This middle casing surrounds a pump's two closed 150 mm impellers, set back to back, carries water from the first past the second to the motor side, and has feet for four M10 bolts 112 mm below the shaft, a G1 outlet on top and a G1/4 filling port. Along the shaft from the outlet's centreline, motor side positive, the impellers' backs lie at −20 and −6.5 mm with a 22 mm sleeve between, the suction cover (184 mm bore) bears at −30, the motor bracket (181 mm bore, 7 mm deep) bears at +19, and a stage plate (151.94 mm rim, 158 mm flange at +16.5) closes the second stage at +10. It holds water at 10 bar under 60 kN of clamping from eight tie bolts, two of them 40.2 mm either side of centre and 97 mm below the axis, and must drain forwards before frost; 10,000 a year.

Two volutes, a crossover and an outlet have to share one pressure-tight piece, which calls for cores. Sand-cast grey iron gives that, with spigots, bores and ports machined afterwards.

A 9.5 mm partition leaves 2 mm beside each impeller, and its 22.5 mm bore leaves 0.25 mm round the sleeve. The volutes widen from 77 to about 86 mm radius. The crossover, 6 mm wide over 70°, passes outside the second one.

Each spigot has a rebate 2 mm deep for a 2.5 mm O-ring. The thinnest iron is 3 mm, between the crossover and the front rebate: 1 N/mm² × 87/3 = 29 MPa, which is low for iron.

The two low tie bolts pass through a 10 mm web between the feet and set the body's angle. Open slots 11 mm wide take the base bolts. Holes of 2.5 and 4 mm let the second volute and the return chamber drain to the front.

The model, in FreeCAD:

```python
"""Pump body."""

import math
import FreeCAD as App
import Part
from FreeCAD import Vector

AXIS_H = 112
STOCK, DRAFT = 2, 1.5  # on the iron castings
PORT_D = 33.25
PORT_CORE = 30.5
PORT_DEPTH = 19
PLUG_D = 13.16
PLUG_CORE = 11.8
TIE_COUNT = 8
TIE_R = 105
TIE_HOLE = 9
SPIGOT_R = 92
SPIGOT_L = 10
RECESS_L = 7
SPIGOT_PLAY = 0.03
ORING_SET = 2
REBATE_L = 3.3
BODY_FRONT, BODY_SHOULDER, BODY_R, OUTLET_Y, PORT_BOSS_R = 30, 19, 94.5, 142, 26.5
REAR_SPIGOT_R, RETURN_R, END_PLAY = 90.5, 85, 0.3  # the bracket's collar bears on the body's shoulder; spigot and stage plate stay clear
FILL_X, FILL_Y, FILL_Z, FILL_DEPTH, FILL_THREAD = -56, 88, -4, 30, 16
FOOT_IN, FOOT_OUT, FOOT_HALF, FOOT_T, SLOT_X, SLOT_Z = 57, 90, 44, 12, 75, 23  # slots for M10 bolts, without raised rims
WEB_HALF, WEB_Y = 5, -108
WALL_FRONT, WALL_REAR = -18, -8.5  # partition in the body
WEEP_AT, WEEP_D = (0, -76), 2.5  # drains the second volute forwards into the first
SUMP_AT, SUMP_D, SUMP_L = (0, -84.5), 4, 37  # drains the return chamber to the first volute, which has the same pressure
CROSS_R, CROSS_W, CROSS_ARC = 84, 6, 70  # crossover channel
PLATE_Z = 10
PLATE_R = 76
FLANGE_Z = 6.5
RUN_GAP = 0.25
SLEEVE_R = 11
BODY_REAR, PLATE_SEAT = BODY_SHOULDER + RECESS_L - END_PLAY, PLATE_Z + FLANGE_Z - END_PLAY
SPIGOTS = ((-1, BODY_FRONT, SPIGOT_R, SPIGOT_L, REBATE_L),  # of the body: way, end, radius, length, rebate
           (1, BODY_REAR, REAR_SPIGOT_R, BODY_REAR - BODY_SHOULDER, REBATE_L - END_PLAY))


def polar(r, angle):
    return r * math.cos(math.radians(angle)), r * math.sin(math.radians(angle))


TIES = [polar(TIE_R, (k + 0.5) * 360 / TIE_COUNT) for k in range(TIE_COUNT)]
LOW_TIES = [(x, y) for x, y in TIES if y < -BODY_R]
ORIGIN, X, Y, Z = Vector(0, 0, 0), Vector(1, 0, 0), Vector(0, 1, 0), Vector(0, 0, 1)
XY = App.Placement()
XZ = App.Placement(ORIGIN, App.Rotation(X, 90))
YZ = App.Placement(ORIGIN, App.Rotation(Vector(1, 1, 1), 120))


def outline(*corners, on=XZ):
    """A face with the given corners (x, y) or (x, y, fillet radius)."""
    points = [Vector(c[0], c[1], 0) for c in corners]
    count = len(points)
    bends = []
    for k, c in enumerate(corners):
        p = points[k]
        if len(c) == 3:
            r = c[2]
            u = (points[k - 1] - p).normalize()
            v = (points[(k + 1) % count] - p).normalize()
            half = u.getAngle(v) / 2
            leg = r / math.tan(half)
            middle = p + (u + v).normalize() * (r / math.sin(half) - r)
            bends.append((p + u * leg, middle, p + v * leg))
        else:
            bends.append((p,))
    edges = []
    for k, bend in enumerate(bends):
        if len(bend) == 3:
            edges.append(Part.Arc(*bend).toShape())
        edges.append(Part.LineSegment(bend[-1], bends[(k + 1) % count][0]).toShape())
    face = Part.Face(Part.Wire(edges))
    face.Placement = on
    return face


def level(y, z=0):
    """A level plane at height y, with its x along the shaft."""
    return App.Placement(Vector(0, y, z), App.Rotation(Vector(1, 1, 1), 240))


def drafted(profile, half):
    """A profile in the XY plane, extruded both ways with draft."""
    inset = half * math.tan(math.radians(DRAFT))
    end = profile.makeOffset2D(-inset).Wires[0].translated(Vector(0, 0, half))
    side = Part.makeLoft([profile.OuterWire, end], True, True)
    return side.fuse(side.mirror(ORIGIN, Z)).removeSplitter()


def volute(tongue, radii):
    """A collector that widens clockwise from its tongue, as seen from the motor side (+z)."""
    points = [Vector(*polar(r, tongue - 60 * k), 0) for k, r in enumerate(radii)]
    edges = [Part.Arc(*points[k:k + 3]).toShape() for k in (0, 2, 4)]
    edges.append(Part.LineSegment(points[-1], points[0]).toShape())
    return Part.Face(Part.Wire(edges))


def body_waterways(prints=15):
    front, rear, seat = -BODY_FRONT - STOCK - prints, BODY_REAR + STOCK + prints, PLATE_SEAT + STOCK
    depth = WALL_FRONT - front
    first = volute(3, (77, 78.5, 80, 81.5, 83, 84.5, 86)).translated(Vector(0, 0, front)).extrude(Vector(0, 0, depth))
    sump_y = SUMP_AT[1] + 1.5
    sump = [Part.makeCylinder(4, depth, Vector(0, sump_y, front)),
            Part.makeBox(8, 8, depth, Vector(-4, sump_y, front))]

    second = volute(92, (77, 77, 77.5, 79, 82, 85, 86.5)).translated(Vector(0, 0, WALL_REAR)).extrude(Vector(0, 0, PLATE_Z - WALL_REAR))
    throat = outline((-24, 80), (-24, 82.5), (-9, 86.5, 12), (-8, 112), (8, 112), (8, 80, 11), on=XY)  # the throat curves up into the outlet
    throat = throat.translated(Vector(0, 0, -8)).extrude(Vector(0, 0, 16))

    # crossover from the first volute, past the second
    inner, outer = CROSS_R - CROSS_W / 2, CROSS_R + CROSS_W / 2
    crossover = [outline((inner, front), (outer, front), (outer, BODY_SHOULDER), (inner, BODY_SHOULDER)).revolve(ORIGIN, Z, CROSS_ARC)]
    for angle in (0, CROSS_ARC):
        crossover.append(Part.makeCylinder(CROSS_W / 2, BODY_SHOULDER - front, Vector(*polar(CROSS_R, angle), front)))

    chamber = outline((0, 0), (PLATE_R - STOCK, 0), (PLATE_R - STOCK, seat), (RETURN_R - STOCK, seat),
                      (RETURN_R - STOCK, rear), (0, rear)).revolve(ORIGIN, Z, 360)
    diffuser = outline((0, 90), (7.5, 90), (13.5, 118), (13.5, OUTLET_Y + 25), (0, OUTLET_Y + 25), on=XY).revolve(ORIGIN, Y, 360)
    return first.multiFuse(sump + [second, throat] + crossover + [chamber, diffuser]).removeSplitter()


def body_blank():
    front, rear, sole, top = -BODY_FRONT - STOCK, BODY_REAR + STOCK, -AXIS_H - STOCK, -AXIS_H + FOOT_T
    foot = drafted(outline((FOOT_IN, sole - 1), (FOOT_OUT + 1, sole - 1), (FOOT_OUT + 1, top, 3), (FOOT_IN, top, 3), on=XY), FOOT_HALF)
    rib = outline((top - 3, -14), (top - 0.5, -14), (top, -WEB_HALF, 5), (-40, -WEB_HALF), (-40, WEB_HALF), (top, WEB_HALF, 5),
                  (top - 0.5, 14), (top - 3, 14), on=YZ).extrude(Vector(100, 0, 0))
    limits = drafted(outline((FOOT_IN, sole - 1), (FOOT_OUT + 1, sole - 1), (FOOT_OUT + 1, top), (81, -42), (FOOT_IN, -42), on=XY), FOOT_HALF)
    foot = foot.fuse(rib).removeSplitter().common(limits)
    for way in (-1, 1):
        slot = outline((SLOT_X - 6.3, way * 46), (SLOT_X - 5.5, way * SLOT_Z, 5), (SLOT_X + 5.5, way * SLOT_Z, 5), (SLOT_X + 6.3, way * 46))
        foot = foot.cut(slot.translated(Vector(0, -130, 0)).extrude(Vector(0, 260, 0)))
    foot = foot.removeSplitter()

    # web between the feet
    web = Part.makeBox(2 * SLOT_X, 50, 2 * WEB_HALF, Vector(-SLOT_X, WEB_Y, -WEB_HALF))
    barrel = outline((0, front), (BODY_R - 1, front), (BODY_R, 0), (BODY_R - 0.7, rear), (0, rear)).revolve(ORIGIN, Z, 360)
    port = outline((0, 85), (19.8, 85), (19, 111, 3), (PORT_BOSS_R, 112.5, 2), (PORT_BOSS_R, OUTLET_Y + 1), (0, OUTLET_Y + 4), on=XY).revolve(ORIGIN, Y, 360)
    # fill boss
    fill = outline((-16, FILL_X - 11, 10.5), (0, FILL_X - 12), (8, FILL_X - 10, 7), (8, FILL_X + 10, 7), (0, FILL_X + 12), (-16, FILL_X + 11, 10.5),
                   on=level(FILL_Y + STOCK)).extrude(Vector(0, -32, 0))
    return barrel.multiFuse([foot, foot.mirror(ORIGIN, X), web, port, fill]).removeSplitter()


body = body_blank().cut(body_waterways())
for way, end, radius, length, rebate in SPIGOTS:  # with O-ring rebates
    seat, fit = radius - ORING_SET, radius - SPIGOT_PLAY
    steps = ((0, 0), (seat, 0), (seat, rebate), (fit, rebate), (fit, length), (108, length), (108, -5), (0, -5))
    body = body.cut(outline(*[(r, way * (end - depth)) for r, depth in steps]).revolve(ORIGIN, Z, 360))
body = body.cut(outline((0, 0), (PLATE_R, 0), (PLATE_R, PLATE_SEAT - 1.2), (PLATE_R + 0.7, PLATE_SEAT), (RETURN_R, PLATE_SEAT),
                        (RETURN_R, BODY_REAR), (0, BODY_REAR)).revolve(ORIGIN, Z, 360))
body = body.cut(Part.makeCylinder(SLEEVE_R + RUN_GAP, 200, Vector(0, 0, -100)))
body = body.cut(Part.makeCylinder(WEEP_D / 2, BODY_FRONT, Vector(*WEEP_AT, -BODY_FRONT)))
body = body.cut(Part.makeCylinder(SUMP_D / 2, SUMP_L, Vector(*SUMP_AT, WALL_FRONT)))
for x, y in LOW_TIES:  # two tie bolts pass through the web and set the body's angle
    body = body.cut(Part.makeCylinder(TIE_HOLE / 2, 200, Vector(x, y, -100)))

# sole and outlet are faced
body = body.common(Part.makeBox(400, AXIS_H + OUTLET_Y, 400, Vector(-200, -AXIS_H, -200)))

outlet = Vector(0, OUTLET_Y, 0)
body = body.cut(Part.makeCylinder(PORT_D / 2, PORT_DEPTH, outlet, -Y))
body = body.cut(Part.makeCylinder(PORT_CORE / 2, PORT_DEPTH + 5, outlet, -Y))

filler = Vector(FILL_X, FILL_Y, FILL_Z)
body = body.cut(Part.makeCylinder(16, 5, filler, Y))
body = body.cut(Part.makeCylinder(PLUG_D / 2, FILL_THREAD, filler, -Y))
body = body.cut(Part.makeCylinder(PLUG_CORE / 2, FILL_DEPTH, filler, -Y))

result = body.removeSplitter()
Part.show(result)
```
